Mains-live parts sit close to the earthed steel case of a power supply. This part insulates them along the floor and both sides.

From the case's rear lower near corner (x forward, y across, z up, mm):
- Floor, top z 0.8. Far wall, inner face y 72.7; a latch is riveted to it from x 197 on.
- Near side: a side screw's tip reaches y 3.0 at x 200.4, z 27.3.
- Board, underside z 7.7: y 3.5–71 up to x 206.5, then y 43–71 up to x 239. It goes in after this part.
- Standoffs, 5.35 diameter, at (x,y) (57,9.5) (82,53.5) (201.5,31) (234,62) (177.5,62).
- A case foot covers x 109–119, y 0–15, up to z 3.
- Live heat sink: y 4 on, top z 37.3. Capacitor, 30 diameter: axis y 56.3, z 21.5.
- A glue bead bonds to the far side at x 36–54, z 23–29.

Keep 2.5 to earth where bare. Flame class V0; 50,000 yearly.

Only 1 mm is free between the heat sink and the side screw's tip, so this has to be film: polycarbonate V0, 0.25 mm, cut on a steel-rule die and folded hot into a trough.

The near side stands at y 3.1, just inside the screw's tip and 0.65 mm from the sink. It rises to z 37.5, above the sink's top. The far side lies on the wall and stops at z 30: that covers the glue bead, and the round capacitor is 3.5 mm from the bare steel above that edge. It also stops at x 194, short of the latch. The floor runs on under the board's narrow part to x 239.

Five holes of 5.55 mm drop over the standoffs and place the film, and the board then traps it, so it needs no adhesive. A cut-out 12 mm wide clears the case foot. The film is open there, and the board's underside is 4.7 mm above the foot.

CAD program (FreeCAD, mm):

```python
"""Liner."""

import FreeCAD as App
import Part
from FreeCAD import Vector

WIDTH = 73.5
T = 0.8  # sheet
PLAY = 0.1
LIP = 5
FEET = (18, 114)
FOOT = (10, 15)
STANDOFF_D = 5.35
BOARD_X = 206.5
WING_X = 239
WING_Y = 43
MOUNTS = [(5.5, 8), (5.5, 61), (57, 9.5), (82, 53.5), (201.5, 31), (234, 62), (177.5, 62)]
LINER_T, LINER_X, LINER_Y, LINER_H = 0.25, (30, 194), 3.1, (37.5, 30)  # its near wall passes inside the side screw's tip
LINER_R = 1  # inside radius


def around(middle, size):
    return middle - size / 2, middle + size / 2


def block(x, y, z):
    """A box between two values on each axis."""
    return Part.makeBox(x[1] - x[0], y[1] - y[0], z[1] - z[0], Vector(x[0], y[0], z[0]))


def round_bottom(box, radius):
    """Fillet the two bottom edges that run along X."""
    bottom = box.BoundBox.ZMin
    edges = [
        e for e in box.Edges
        if abs(e.CenterOfMass.z - bottom) < 0.001 and e.BoundBox.XLength > 1
    ]
    return box.makeFillet(radius, edges)


# Channel with rounded bends along its length
length = (LINER_X[0], BOARD_X)
outside = round_bottom(
    block(length, (LINER_Y, WIDTH - T), (T, LINER_H[0])),
    LINER_R + LINER_T,
)
inside = round_bottom(
    block(length, (LINER_Y + LINER_T, WIDTH - T - LINER_T), (T + LINER_T, LINER_H[0])),
    LINER_R,
)
liner = outside.cut(inside)

# The far wall is lower, and stops short of the board's end
liner = liner.cut(block(length, (WIDTH - 3, WIDTH), (LINER_H[1], LINER_H[0] + 1)))
liner = liner.cut(block((LINER_X[1], BOARD_X + 1), (WIDTH - 3, WIDTH), (0, LINER_H[0] + 1)))

# Wing, foot opening and standoff holes
liner = liner.fuse(block((BOARD_X, WING_X), (WING_Y, WIDTH - 3), (T, T + LINER_T)))
liner = liner.cut(block(around(FEET[1], FOOT[0] + 2), (0, FOOT[1] + 1), (0, LIP + 1)))
for x, y in MOUNTS[2:]:
    liner = liner.cut(Part.makeCylinder(STANDOFF_D / 2 + PLAY, 2 * T, Vector(x, y, 0)))

result = liner.removeSplitter()
Part.show(result)
```
